- Covers the top and front of a hydraulic cylinder on a grapple, to keep branches off its hose fittings.
- Datum: the cylinder's rear pin. Sizes run along the rod / upward.
- Two side plates of 3 mm, inner faces 53 mm apart, are welded to this part. Their top edges are at height 105 from -32 to 332, and their front edges at 332. The corner between the two edges is rounded to 3 mm, to lie in a fold.
- A hose 21 mm thick crosses over the rear fitting, with its top at height 93.
- The 25 mm rod runs out through the front on the axis, and must not be touched even if the guard is knocked.
- The guard is lowered on from above, with the rod in place.
- The axis of the rod's eye comes back to 390 mm; stay short of 350.
- 1,200 a year.

One strip of 3 mm S235 sheet makes both the roof and the nose. It is laser cut and folded once, with an inside radius of 3 mm, one thickness. Folding the sides from the same sheet would make a channel too narrow and deep for the brake, so they stay separate.

The strip is 59 mm wide and covers both side plates' edges, so each seam can be welded from outside. Its underside at 105 mm clears the crossing hose by 12 mm. The nose ends at 335 mm along the rod, and reaches 18 mm below the axis.

The rod's opening is a slot 40 mm wide, open at the bottom, so the guard can drop over the rod. Its round end is centred on the axis, which leaves 7.5 mm all round the rod's upper half. Legs of 9.5 mm remain beside the slot, and the side plates back them. The slot is cut flat, before the fold. Powder coat follows welding.

CAD program (FreeCAD, mm):

```python
"""Guard top."""

import math

import FreeCAD as App
import Part
from FreeCAD import Vector

RAM_ROD = 25
RAM_TUBE = 50
GUARD_T, GUARD_R, GUARD_SLOT = 3, 3, RAM_ROD + 15
GUARD_IN = RAM_TUBE + 3
GUARD_W = GUARD_IN + 2 * GUARD_T
GUARD_BACK = -32
GUARD_FRONT = 335
GUARD_TOP = 108
GUARD_CHIN = -18

bend_x = GUARD_FRONT - GUARD_T - GUARD_R
bend_z = GUARD_TOP - GUARD_T - GUARD_R


def pt(x, z):
    return Vector(x, -GUARD_W / 2, z)


def bend_mid(r):
    d = r * math.sqrt(0.5)
    return pt(bend_x + d, bend_z + d)


outer_bend = Part.Arc(
    pt(bend_x, GUARD_TOP), bend_mid(GUARD_R + GUARD_T), pt(GUARD_FRONT, bend_z)
).toShape()
inner_bend = Part.Arc(
    pt(GUARD_FRONT - GUARD_T, bend_z), bend_mid(GUARD_R), pt(bend_x, GUARD_TOP - GUARD_T)
).toShape()  # bend radius

profile = Part.Wire([
    Part.makeLine(pt(GUARD_BACK, GUARD_TOP), pt(bend_x, GUARD_TOP)),
    outer_bend,
    Part.makeLine(pt(GUARD_FRONT, bend_z), pt(GUARD_FRONT, GUARD_CHIN)),
    Part.makeLine(pt(GUARD_FRONT, GUARD_CHIN), pt(GUARD_FRONT - GUARD_T, GUARD_CHIN)),
    Part.makeLine(pt(GUARD_FRONT - GUARD_T, GUARD_CHIN), pt(GUARD_FRONT - GUARD_T, bend_z)),
    inner_bend,
    Part.makeLine(pt(bend_x, GUARD_TOP - GUARD_T), pt(GUARD_BACK, GUARD_TOP - GUARD_T)),
    Part.makeLine(pt(GUARD_BACK, GUARD_TOP - GUARD_T), pt(GUARD_BACK, GUARD_TOP)),
])
top = Part.Face(profile).extrude(Vector(0, GUARD_W, 0))

# the rod passes here
slot_r = GUARD_SLOT / 2
p1 = Vector(GUARD_FRONT, -slot_r, 2 * GUARD_CHIN)
p2 = Vector(GUARD_FRONT, -slot_r, 0)
p3 = Vector(GUARD_FRONT, slot_r, 0)
p4 = Vector(GUARD_FRONT, slot_r, 2 * GUARD_CHIN)
slot_wire = Part.Wire([
    Part.makeLine(p1, p2),
    Part.Arc(p2, Vector(GUARD_FRONT, 0, slot_r), p3).toShape(),
    Part.makeLine(p3, p4),
    Part.makeLine(p4, p1),
])
slot = Part.Face(slot_wire).extrude(Vector(-GUARD_T, 0, 0))

result = top.cut(slot)
Part.show(result)
```
